We need the lower pivot for the air cylinder that swings a sprue picker's head. The cylinder's eye has a 14 mm bore and is 18 mm wide; its mid-plane lies 38 mm in front of a 28 mm spot face on a cast aluminium column. In the middle of that face is an M12 thread, 15 mm deep, which goes right through the wall into the hollow column. The cylinder pushes and pulls with up to 1,180 N across the pivot and rocks up to 18 degrees each way, once or twice per moulding cycle. Dealers must be able to take the cylinder off. The yearly number is 300.

At 38 mm from the column, 1,180 N makes 45 N m. If the thread took that in bending, its 9.2 mm relief would see nearly 590 MPa. So a 25 mm collar, 29 mm long, is pulled hard against the spot face. Its whole face stays seated as long as the thread holds more than about 45 / 0.004 = 11 kN, which is 170 MPa in the relief.

The journal is 13.95 mm across and 18.3 mm long, so the eye keeps 0.3 mm of side play when a screw and washer close the end. Bending at its root is 1,180 x 9.15 / 266 = 41 MPa. The M6 hole for that screw stops short of this section.

Two flats, 21 mm across, let a spanner tighten the collar. The pin is turned from 42CrMo4, which leaves plenty in hand for the tightening load, and blackened.

CAD program (CadQuery, mm):

```python
"""Tail pin, the cylinder's lower pivot. z runs from its free end toward the column, whose spot face lies at z = 47.3."""

import cadquery as cq

PITCH = {3: 0.5, 4: 0.7, 5: 0.8, 6: 1, 8: 1.25, 10: 1.5, 12: 1.75, 16: 2}
LEAD = 0.5  # lead-in chamfer of bores and shaft ends
TAIL_FACE = -59
SWING_X = -97
TAIL_STEPS = [(13.95, 18.3), (25, TAIL_FACE - SWING_X - 9), (9.2, 3), (12, 12)]
PIN_FLATS = 21
PIN_FLAT_L = 10


def core(size):
    """The stock drill for a thread."""
    return round(size - PITCH[size], 1)


def tapped(body, size, depth):
    """A blind thread up from z = 0, drilled three pitches deeper."""
    return (
        body.copyWorkplane(cq.Workplane("XY"))
        .circle(size / 2)
        .cutBlind(depth)
        .copyWorkplane(cq.Workplane("XY"))
        .circle(core(size) / 2)
        .cutBlind(depth + 3 * PITCH[size])
    )


def spanner_flats(body, across, z, length):
    cutter = (
        cq.Workplane("XY", origin=(0, 0, z))
        .pushPoints([(across / 2 + 5, 0), (-across / 2 - 5, 0)])
        .rect(10, 40)
        .extrude(length)
    )
    return body.cut(cutter)


(pin_d, pin_l), (collar_d, collar_l), (groove_d, groove_l), (end_d, end_l) = TAIL_STEPS
collar_z = pin_l
groove_z = collar_z + collar_l
end_z = groove_z + groove_l
top = end_z + end_l

part = (
    cq.Workplane("XZ")
    .polyline(
        [
            (0, 0),
            (pin_d / 2 - LEAD, 0),
            (pin_d / 2, LEAD),
            (pin_d / 2, collar_z),
            (collar_d / 2 - LEAD, collar_z),
            (collar_d / 2, collar_z + LEAD),
            (collar_d / 2, groove_z),
            (groove_d / 2, groove_z),
            (groove_d / 2, end_z),
            (end_d / 2, end_z),
            (end_d / 2, top - LEAD),
            (end_d / 2 - LEAD, top),
            (0, top),
        ]
    )
    .close()
    .revolve(360, (0, 0, 0), (0, 1, 0))
)
part = tapped(part, 6, 12)
part = spanner_flats(part, PIN_FLATS, collar_z, PIN_FLAT_L)

result = part
```
